- Function: seal between an outdoor robot's deck and the hollow pedestal that is bolted on it. Cables pass through a window in both, 120 × 100 mm, whose middle is the datum (y to the rear).
- The pedestal's outside at the deck is an octagon with corners at (±30, −160), (±133, −99), (±133, 100) and (±30, 161) mm. Its walls are 3 mm thick; the rear ones lean outward as they rise.
- A flat foot plate inside the walls sits 2 mm above the deck.
- The deck is 2 mm aluminium sheet. A rib 30 mm deep is welded across under it at y = 171 mm, just behind the pedestal.
- Six bolts at x = 0 and ±85, y = ±85 mm, each on a washer 20 mm across and 2 mm thick, carry the load.
- Rain and washing, IP54; hidden from the sun.
- Quantity: 100 a year.

The washers carry the pedestal, so the seal only has to fill a fixed gap of 2 mm. Closed-cell EPDM foam, 3 mm thick, is squeezed by a third there. It is soft (25 kPa at 25%), but the whole ring, 164 cm², still pushes with over 500 N. Behind the rear bolts the thin deck alone would sag under its share, so the seal relies on the deck's rib there.

The gasket is a closed octagonal ring just inside the walls. Its edge stays 1 mm clear of them, so it isn't pinched when the pedestal is set down. That gives an outside of 258 × 314 mm. At the rear the leaning walls are allowed for, so the ring follows the foot plate's edge there too.

An 18 mm band leaves at least 4 mm to the washers at the nearest bolts. All six bolts and the cable window then lie inside the ring, and one seal protects them all. No bolt hole pierces the foam.

It is laser cut in one piece from self-adhesive sheet and stuck under the foot plate before the pedestal goes on.

CAD program (OpenSCAD, mm):

```openscad
// Foot gasket, at its free thickness. The deck's top is at z = 466, and the middle of the cable window at x = 0, y = 285.

$fn = 96;

FOAM_T = 3;
FOAM_W = 18;
DECK_Z = 466;
PED_T = 3;
PED_R = 4;
PED_KNEE = 558;
PED_UNDERCUT = 68;
PED_PLAN = [[30, 125], [133, 186], [133, 453], [30, 514]];
PAN_Y = 382;

PED_OUTLINE = concat(PED_PLAN, [for (i = [3:-1:0]) [-PED_PLAN[i].x, PED_PLAN[i].y]]);

function unit(v) = v / norm(v);

// The corner where the line through p along u meets the line through q along v.
function meet(p, u, q, v) = p + u * cross(q - p, v) / cross(u, v);

// The corners of a closed outline whose edges are each moved to their left.
function set_off(points, distances) =
    let (
        n = len(points),
        ways = [for (i = [0:n - 1]) unit(points[(i + 1) % n] - points[i])],
        starts = [for (i = [0:n - 1]) points[i] + [-ways[i].y, ways[i].x] * distances[i]]
    )
    [for (i = [0:n - 1]) let (k = (i + n - 1) % n) meet(starts[k], ways[k], starts[i], ways[i])];

// A wall's thickness times the cosine of its lean, for a wall that runs in by run from the knee to the deck.
function wall(run) = PED_T * (PED_KNEE - DECK_Z) / norm([PED_KNEE - DECK_Z, run]);

// The pedestal's outline at the deck, set in from its inner faces.
module pedestal_sole(inset) {
    plan = [for (p = PED_OUTLINE) [p.x, p.y - (p.y > PAN_Y ? PED_UNDERCUT : 0)]];
    haunch = wall(PED_UNDERCUT * abs(unit(PED_PLAN[3] - PED_PLAN[2]).x));
    undercut = wall(PED_UNDERCUT);
    // cheek, side, haunch, undercut, haunch, side, cheek, nose
    walls = [PED_T, PED_T, haunch, undercut, haunch, PED_T, PED_T, PED_T];
    offset(r = PED_R + 1)
        offset(delta = -(PED_R + 1))
            polygon(set_off(plan, [for (w = walls) w + inset]));
}

translate([0, 0, DECK_Z])
    linear_extrude(FOAM_T)
        difference() {
            pedestal_sole(1);
            pedestal_sole(1 + FOAM_W);
        }
```
